This contact joins a 1 mm plug pin to a soldered 0.34 mm² core in a sensor connector. Each connector takes four, so 800,000 a year; we have no sliding-head lathes.

Measure from the insulator's rear face, forward positive, with the pin's axis as centre. The contact goes in from behind. Its chamber is 2.52 mm wide at the rear and 2.3 at a step 12.4 deep. There its walls lie 1.25 mm to the inner side of the axis and 0.65 to the outer; the inner corners are cut off at 45 degrees, by 0.47 each way. At the rear these walls lie at 1.36 and 0.76. Past the step, the room is 1.3 x 2.3 up to 16.8. The pin enters through the face at 17.7 and may go 8 mm in.

The core's insulation, 1.6 mm across, ends at -3.5. Plastic is later shot from behind at up to 5 MPa and must not reach the pin. Carry 4 A, and small signals under vibration. Plugging pushes the contact back; unplugging pulls it forward.

At 800,000 a year, a progressive die suits a contact of 0.25 mm hard phosphor bronze strip. Gold over nickel keeps small signals sound under vibration.

Two leaves, 0.62 mm apart when free, bear on the pin's flanks. Each opens by 0.19 mm, for an expected force of about 1 N, to be tested. Their ends flare at 25 degrees to guide the pin. The channel behind them is 1.7 mm wide inside, so long pins pass freely. Its front end meets the chamber's step when the plug is pulled out.

A land 2.53 mm wide with a 0.1 mm barb on each side holds against the push of plugging. Next to it, a 45 degree ramp crosses the chamber and shuts out the melt; its foot narrows to follow the cut corners.

The lug is open, 1.6 mm wide and 3.5 mm long, with a 0.8 mm eye through which solder is fed and seen.

CAD program (CadQuery, mm):

```python
"""Socket contact. z = 0 is the insulator's rear face, and x points to the outer side.

It is drawn upright; in its chamber it leans by DRAFT, pivoting at the step, so that its back lies on the inner wall.
"""

from math import cos, radians, sin, tan
import cadquery as cq

PIN_D = 1
CHAMBER_W = 2.3  # at the leaves' root
DRAFT = 0.5
SLOPE = tan(radians(DRAFT))
STRIP, BEND_R = 0.25, 0.5  # hard-rolled strip
MID_R = BEND_R + STRIP / 2
LUG_L = 3.5
LUG_W = 1.6
EYE_D = 0.8
EYE_Z = -2.5
LAND_Z, PRESS = 0.5, 0.06  # the tool pushes on the land's shoulders; land and ramp are this much over the chamber
BARB_Z, BARB_L, BARB_H = 1.2, 0.8, 0.1
RAMP_Z, RAMP_ANGLE, FOOT_W = 2.6, 45, 1.55  # the ramp crosses the whole chamber and shuts it against solder and melt
CHANNEL_Z, CHANNEL_L, CHANNEL_W, NOTCH_W = 5.6, 6.8, CHAMBER_W - 0.1, 0.5
BACK_X, RIM_X = -1.25, 0.65  # the channel's back and the rims of its walls
LEAF_BEND, LEAF_ANGLE, LEAF_TIP_W = 0.5, 10, 0.7
LEAF_GAP, FLARE_L, FLARE_ANGLE = PIN_D - 0.38, 0.55, 25  # drawn free; each crest presses the pin's flank with 1 N
LEAF_Z = CHANNEL_Z + CHANNEL_L
SPREAD = 2 * (LEAF_Z - RAMP_Z) * SLOPE  # what the chamber's draft adds at the ramp
LAND_W = CHAMBER_W + SPREAD + PRESS


def polar(r, angle):
    return cq.Vector(r * cos(radians(angle)), r * sin(radians(angle)), 0)


LUG_X, FLOOR_X = RIM_X + SPREAD + (PRESS - STRIP) / 2, BACK_X + STRIP / 2
WALL_Y, FLOOR_Y = (CHANNEL_W - STRIP) / 2, CHANNEL_W / 2 - STRIP - BEND_R
FOOT_Z = RAMP_Z + (LUG_X - FLOOR_X) / tan(radians(RAMP_ANGLE))
CREST_Y = (LEAF_GAP + STRIP) / 2 + MID_R * (1 - cos(radians(FLARE_ANGLE - LEAF_ANGLE) / 2) / cos(radians(FLARE_ANGLE + LEAF_ANGLE) / 2))
CREST = cq.Vector(CREST_Y, LEAF_Z + LEAF_BEND + (WALL_Y - CREST_Y) / tan(radians(LEAF_ANGLE)), 0)
TAIL_LINE = [(LUG_X, -LUG_L), (LUG_X, RAMP_Z), (FLOOR_X, FOOT_Z), (FLOOR_X, CHANNEL_Z)]
LEAF_LINE = [(WALL_Y, LEAF_Z), (WALL_Y, LEAF_Z + LEAF_BEND), CREST, CREST + polar(FLARE_L, 90 - FLARE_ANGLE)]
TAIL_EDGE = [(LUG_W / 2, -LUG_L), (LUG_W / 2, LAND_Z), (LAND_W / 2, LAND_Z), (LAND_W / 2, BARB_Z), (LAND_W / 2 + BARB_H, BARB_Z),
             (LAND_W / 2, BARB_Z + BARB_L), (LAND_W / 2, FOOT_Z - (LAND_W - FOOT_W) / 2), (FOOT_W / 2, FOOT_Z),
             (FOOT_W / 2, CHANNEL_Z - NOTCH_W), (FLOOR_Y, CHANNEL_Z - NOTCH_W), (FLOOR_Y, CHANNEL_Z)]


def bent_strip(*points):
    """The strip seen on edge, bent along a middle line."""
    points = [cq.Vector(p) for p in points]
    normals = [cq.Vector(0, 0, 1).cross(b - a).normalized() for a, b in zip(points, points[1:])]
    joints = list(zip(normals[:1] + normals, normals + normals[-1:]))
    offsets = [(m + n) * (STRIP / 2 / (1 + m.dot(n))) for m, n in joints]
    left = [p + o for p, o in zip(points, offsets)]
    right = [p - o for p, o in zip(points, offsets)]
    strip = cq.Sketch().polygon(left + right[::-1] + left[:1])
    for (m, n), a, b in list(zip(joints, left, right))[1:-1]:
        inner, outer = (a, b) if m.cross(n).z > 0 else (b, a)
        for corner, radius in ((inner, BEND_R), (outer, BEND_R + STRIP)):
            strip = strip.vertices(cq.NearestToPointSelector(corner.toTuple())).fillet(radius).reset()
    return strip


leaf_face = (
    cq.Workplane("XZ")
    .polyline([(BACK_X + STRIP + BEND_R, LEAF_Z), (RIM_X, LEAF_Z),
               (LEAF_TIP_W / 2, CREST.y + 2 * FLARE_L), (-LEAF_TIP_W / 2, CREST.y + 2 * FLARE_L)])
    .close()
    .extrude(-CHANNEL_W)
)
leaf = (
    cq.Workplane("YZ", origin=(-RIM_X, 0, 0))
    .placeSketch(bent_strip(*LEAF_LINE))
    .extrude(2 * RIM_X)
    .intersect(leaf_face)
)

tail_face = (
    cq.Workplane("YZ", origin=(-LAND_W, 0, 0))
    .polyline([(0, -LUG_L), *TAIL_EDGE, (0, CHANNEL_Z)])
    .close()
    .extrude(2 * LAND_W)
)
tail = cq.Workplane("XZ").placeSketch(bent_strip(*TAIL_LINE)).extrude(-LAND_W).intersect(tail_face)

channel = (
    cq.Workplane("XY", origin=(0, 0, CHANNEL_Z))
    .placeSketch(bent_strip((FLOOR_X, 0), (FLOOR_X, WALL_Y), (RIM_X, WALL_Y)))
    .extrude(CHANNEL_L)
)

# the solder is fed and seen through the eye
eye = cq.Workplane("YZ", origin=(0, 0, EYE_Z)).circle(EYE_D / 2).extrude(LAND_W)

contact = tail.union(channel).union(leaf).mirror("XZ", union=True).cut(eye)

result = contact
```
